The robot's controller needs a floor that carries its circuit board and cover and fixes them to the frame.

Datum: the middle of the tray's upper face, x across, y to the rear.
- Frame: a channel 102 mm long and 25 mm wide lies across, open upward, centred at y = -12. Its 2 mm legs end at z = -18. Each end has M4 threads at y = -20 and -4, z = -22.5. Below each end and just outside it, from x = ±51 to ±55, a side beam runs from front to rear. Its top is at z = -27.5, level with the channel's underside.
- Motor bracket: at the rear, from x = -48.5 to -59. Its top is at z = -3, and it can slide forward to y = 21.5.
- Board: 102 x 70 mm, with 3.2 mm holes at x = ±46, y = ±12. Pins stand 1.4 mm out below.
- Cover: 108 x 76 mm outside, 2 mm walls. It comes off without tools.

Someone may lift the 1.1 kg robot by this unit. Leads pass underneath from front to rear. 10,000 a year.

The threads are in the channel's ends, so the tray reaches down over them with a lug on each side. The lugs end 0.4 mm above the side beams. Four M4 screws share the 11 N of a lift. Four ribs stand on the channel's legs at z = -18 and carry the controller's weight, so the screws are free of it in use.

One ABS moulding with 2 mm walls does all of this. A slide on each side pierces the lugs.

Front and back of the skirt flare by 15 degrees. Wide arches in them leave the middle open for the leads. The rear corners are cut away up to the deck, which leaves 1 mm above the bracket wherever it slides. Both corners are cut alike.

On top, four bosses and a lip hold the board 3.5 mm up, which clears its pins by 2.1 mm. The lip also locates the cover with 0.2 mm of gap. A sloped barb 12 mm wide, at the middle of front and back, gives the cover's catches something to snap over.

The model, in CadQuery:

```python
"""Controller tray."""

import math
import cadquery as cq

GRID = 8
DRAFT = 1
FINE_DRAFT = 0.6
LINKS = 26
PITCH = 18.1  # of the robot's tracks, which set the height of the frame
LINK_T = 4.8
STUD_H = 1.4
LEFT_PHASE = 10
IDLER_Y, WHEELBASE = 8.5 * GRID, 133.9  # the left track's rear wheel, and the distance to its front one
CROSS_L, CROSS_W, CROSS_H, CROSS_T = 102, 25, 9.5, 2
CROSS_PORT = 5  # from the web's face to the screw ports
REAR_CROSS_Y = 12
CONTROLLER_Y, DECK_Z = 24, 69
COVER_W = 108
COVER_D = 76
COVER_WALL = 2
COVER_CORNER = 8
BARB_W = 12
BARB = 0.6
TRAY_WALL, TRAY_SKIRT, TRAY_FLARE, TRAY_ARCH = 2, 15, 15, 26
LUG_HOLE = 4.4
TRAY_NOTCH_X, TRAY_NOTCH_Y = 46, 20  # clears the motor bracket along its slots
BOARD_LIFT = 3.5
BOARD_SCREWS = [(x, y) for x in (-46, 46) for y in (-12, 12)]


def tan(degrees):
    return math.tan(math.radians(degrees))


def solve(miss, low, high):
    """Where a rising function passes zero."""
    for _ in range(40):
        middle = (low + high) / 2
        low, high = (middle, high) if miss(middle) < 0 else (low, middle)
    return middle


def on_loop(run, radius):
    """The point (y, height over the axles) at that length along the pins' path, from its front, over the top."""
    half = WHEELBASE + math.pi * radius
    turns, run = divmod(run + math.pi * radius / 2, half)
    angle = min(run / radius, math.pi)
    side = -1 if turns % 2 else 1
    return IDLER_Y - WHEELBASE / 2 + side * (-WHEELBASE / 2 - radius * math.sin(angle) + run - angle * radius), -side * radius * math.cos(angle)


def pin_runs(phase, radius):
    runs = [math.radians(phase) * radius]
    for _ in range(LINKS):
        last = on_loop(runs[-1], radius)
        runs.append(solve(lambda run: math.dist(on_loop(run, radius), last) - PITCH, runs[-1], runs[-1] + 2 * PITCH))
    return runs


def pin_circle(phase):
    """The radius round the wheels at which the chain closes."""
    def slack(radius):
        runs = pin_runs(phase, radius)
        return 2 * (WHEELBASE + math.pi * radius) - (runs[-1] - runs[0])
    return solve(slack, PITCH, 2 * PITCH)


AXLE_Z = pin_circle(LEFT_PHASE) + LINK_T / 2 + STUD_H
BEAM_X = CROSS_L / 2
WEB_Z = AXLE_Z + CROSS_PORT


def outline(length, width, corner=0.0):
    """A rectangle, with rounded corners if asked."""
    sketch = cq.Sketch().rect(length, width)
    return sketch.vertices().fillet(corner) if corner else sketch


def block(x0, x1, y0, y1, z0, z1, draft=0.0, corner=0.0):
    """A block from z0 to z1 that narrows toward z1 by the draft angle."""
    lean = abs(z1 - z0) * tan(draft)
    length, width = abs(x1 - x0), abs(y1 - y0)
    start = outline(length, width, corner)
    end = outline(length - 2 * lean, width - 2 * lean, corner - lean if corner else 0)
    return (
        cq.Workplane("XY", origin=((x0 + x1) / 2, (y0 + y1) / 2, z0))
        .placeSketch(start, end.moved(cq.Location(cq.Vector(0, 0, z1 - z0))))
        .loft(ruled=True)
    )


def bar(plane, corners, half):
    """An outline in that plane, drawn out to both sides."""
    return cq.Workplane(plane).polyline(corners).close().extrude(half, both=True)


def tray_body(inset):
    """The flared skirt, so much inside its skin, down to below the lugs."""
    deep = DECK_Z - WEB_Z
    seat = DECK_Z - WEB_Z - CROSS_H
    sections = [
        outline(
            CROSS_L + 2 * (TRAY_WALL - inset + (z - seat) * tan(FINE_DRAFT)) + 0.1,
            COVER_D - 1.6 + 2 * (z * tan(TRAY_FLARE) - inset),
            COVER_CORNER - 1 - inset,
        ).moved(cq.Location(cq.Vector(0, 0, -z)))
        for z in (inset, deep + 2)
    ]
    return cq.Workplane("XY").placeSketch(*sections).loft(ruled=True)


def tray_reliefs():
    """What is cut from the skirt, from below: all but the lugs, the arches between the feet, and the rear corners."""
    lug, deep = REAR_CROSS_Y - CONTROLLER_Y, DECK_Z - WEB_Z - 0.4
    reliefs = bar("YZ", [(-COVER_D, -TRAY_SKIRT), (lug - 17, -TRAY_SKIRT), (lug - 13, -deep), (lug + 13, -deep), (lug + 17, -TRAY_SKIRT), (COVER_D, -TRAY_SKIRT),
                         (COVER_D, -2 * deep), (-COVER_D, -2 * deep)], COVER_W)
    reliefs = reliefs.union(bar("XZ", [(-TRAY_ARCH, -TRAY_WALL), (TRAY_ARCH, -TRAY_WALL), (TRAY_ARCH + 6, -TRAY_SKIRT), (-TRAY_ARCH - 6, -TRAY_SKIRT)], COVER_D))
    for side in (-1, 1):
        reliefs = reliefs.union(block(side * (TRAY_NOTCH_X - 1), side * COVER_W, TRAY_NOTCH_Y - 1, COVER_D, -TRAY_SKIRT, -TRAY_WALL, 5))
    return reliefs


def tray_lug_holes():
    return (
        cq.Workplane("YZ")
        .pushPoints([(REAR_CROSS_Y - CONTROLLER_Y + y, WEB_Z + CROSS_PORT - DECK_Z) for y in (-GRID, GRID)])
        .circle(LUG_HOLE / 2)
        .extrude(BEAM_X + 4.5, both=True)
    )


w, d = COVER_W / 2 - COVER_WALL - 0.2, COVER_D / 2 - COVER_WALL - 0.2
seat, lug = WEB_Z + CROSS_H - DECK_Z, REAR_CROSS_Y - CONTROLLER_Y
tray = tray_body(0).cut(tray_body(TRAY_WALL)).cut(tray_reliefs()).cut(tray_lug_holes())

# carries the board and locates the cover
lip = block(-w, w, -d, d, 0, BOARD_LIFT, DRAFT, COVER_CORNER - COVER_WALL).cut(
    block(1.5 - w, w - 1.5, 1.5 - d, d - 1.5, 0, BOARD_LIFT, -DRAFT, COVER_CORNER - COVER_WALL - 1.5)
)
tray = tray.union(lip)

for side in (-1, 1):
    for y in (lug - (CROSS_W - CROSS_T) / 2, lug + (CROSS_W - CROSS_T) / 2):  # ribs that stand on the cross beam's legs
        tray = tray.union(block(side * (BEAM_X - 2.5), side * (BEAM_X + 1), y - 0.75, y + 0.75, -TRAY_WALL, seat, FINE_DRAFT))
    edge, tip = COVER_D / 2 - 1.5, COVER_D / 2 + 0.2 + BARB
    tray = tray.union(bar("YZ", [(side * y, z) for y, z in ((edge, 0), (edge + 0.8, 0), (tip, 0.5 - TRAY_WALL), (tip, -TRAY_WALL), (edge, -TRAY_WALL))], BARB_W / 2))

# screw posts, widest at the deck
post = (
    cq.Workplane("XZ")
    .polyline([(0, -TRAY_WALL - 2.5), (2.9, -TRAY_WALL - 2.5), (3, 0), (2.9, BOARD_LIFT), (0, BOARD_LIFT)])
    .close()
    .revolve(360, (0, 0, 0), (0, 1, 0))
)
for x, y in BOARD_SCREWS:
    tray = tray.union(post.translate((x, y, 0)))
tray = tray.cut(cq.Workplane("XY").pushPoints(BOARD_SCREWS).circle(1.15).extrude(10, both=True))

result = tray
```
